Inside a humidifier bottle, oxygen has to be led from the lid down to a bubble diffuser near the bottom. Please design the connecting piece.

Above is a plastic stem with a barb 7.6 mm across; its lower end is 107 mm above the diffuser's shoulder, and up to 11 mm of it can be covered. Below, the diffuser has a plain nipple, 7.25 mm across and 7 long, and hangs by this piece alone. Both must push on by hand and come off for cleaning.

The piece stands in water, is washed with soap or vinegar several times a week, and touches gas that people breathe. Flow is 5 L/min at under 0.2 bar. Yearly need: 40,000.

A length of soft tube does this without any fittings. Silicone stands water, soap and vinegar, suits breathing gas, and stretches over both ends by hand.

The bore is 7 mm. It stretches 9% over the stem's barb and 4% over the nipple, enough to grip both without a clamp. A wall of 1.5 mm makes it 10 mm outside and keeps it hanging straight.

Its length is 116 mm: the 107 between the parts, plus 9 on the stem. At the lower end it covers the whole nipple and meets the shoulder.

Extruded tube is sold in this kind of size, so the piece is only cut to length, with square ends and no mould.

CAD program (FreeCAD, mm):

```python
"""Dip tube."""

import FreeCAD as App
import Part
from FreeCAD import Vector

DIP_TUBE = (10, 1.5, 116)

outer = Part.makeCylinder(DIP_TUBE[0] / 2, DIP_TUBE[2])
bore = Part.makeCylinder(DIP_TUBE[0] / 2 - DIP_TUBE[1], DIP_TUBE[2])

result = outer.cut(bore)
Part.show(result)
```
